One hinge bearing in our binoculars must run without any play and also drag enough to hold the eye spacing. I need the ring that sits between the fixed post and the turning knuckle.

Depths are from the knuckle's outer face. The post is 12.97 mm in diameter. The knuckle is 4.1 mm thick; its seat tapers inward at 12 degrees a side and measures 15.5 mm across at 1.3 mm depth. Above 1.2 mm it opens into a well of 17.5 mm. Two nested spring washers, 13.2 mm inside and 17.2 outside, together push the ring into the taper with 190 N; their lower face must rest at 0.9 mm depth. Below the knuckle is another fixed part, which the ring must not touch.

The bearing should give at least 0.15 N·m. It is greased, turns through 43 degrees and lives outdoors. Yearly need: 50,000.

To remove play on both sides, the ring has to close on the post while it fills the taper. A closed ring could not shrink, so it has one slit, 1.2 mm wide.

It is phosphor bronze, which slides well on both metals when greased and springs back. Bore and taper are turned in one chucking, so they share an axis. The bore is 12.98 mm, only 0.01 over the post, so the slit has little to close.

The ring runs from 0.9 to 3.1 mm depth. That puts its top where the washers need it and leaves 1 mm to the knuckle's inner face, so it can wedge deeper as it wears. Its wall is 0.88 mm at the narrow end.

With a friction of 0.1 the taper gives 0.1 × 190 × 7.56 / sin 12° = 690 N·mm, or 0.69 N·m, over four times the need.

The model, in CadQuery:

```python
"""Friction cone, wide end down: z is the depth from the knuckle's outer face. It is slit: the springs wedge it between post and knuckle, so that no play is left."""

from math import radians, tan
import cadquery as cq

KNUCKLE_T = 4.35  # only sizes the cutter for the slit; the knuckle round this ring is 4.1
JOURNAL_D = 13
CONE_D = 15.5
CONE_ANGLE = 12
CONE_TOP = 0.9
CONE_Z = 1.3
CONE_END = 3.1


def cone(z):
    """The point of the hinge's taper at that depth."""
    return CONE_D / 2 - (z - CONE_Z) * tan(radians(CONE_ANGLE)), z


journal = JOURNAL_D / 2 - 0.015
bore = journal + 0.005
ring = (
    cq.Workplane("XZ")
    .polyline([(bore, CONE_TOP), (CONE_D / 2, CONE_TOP), cone(CONE_Z), cone(CONE_END), (bore, CONE_END)])
    .close()
    .revolve(360, (0, 0, 0), (0, 1, 0))
)
slit = cq.Workplane("XY").box(CONE_D, 1.2, 2 * KNUCKLE_T, centered=(False, True, True))

result = ring.cut(slit)
```
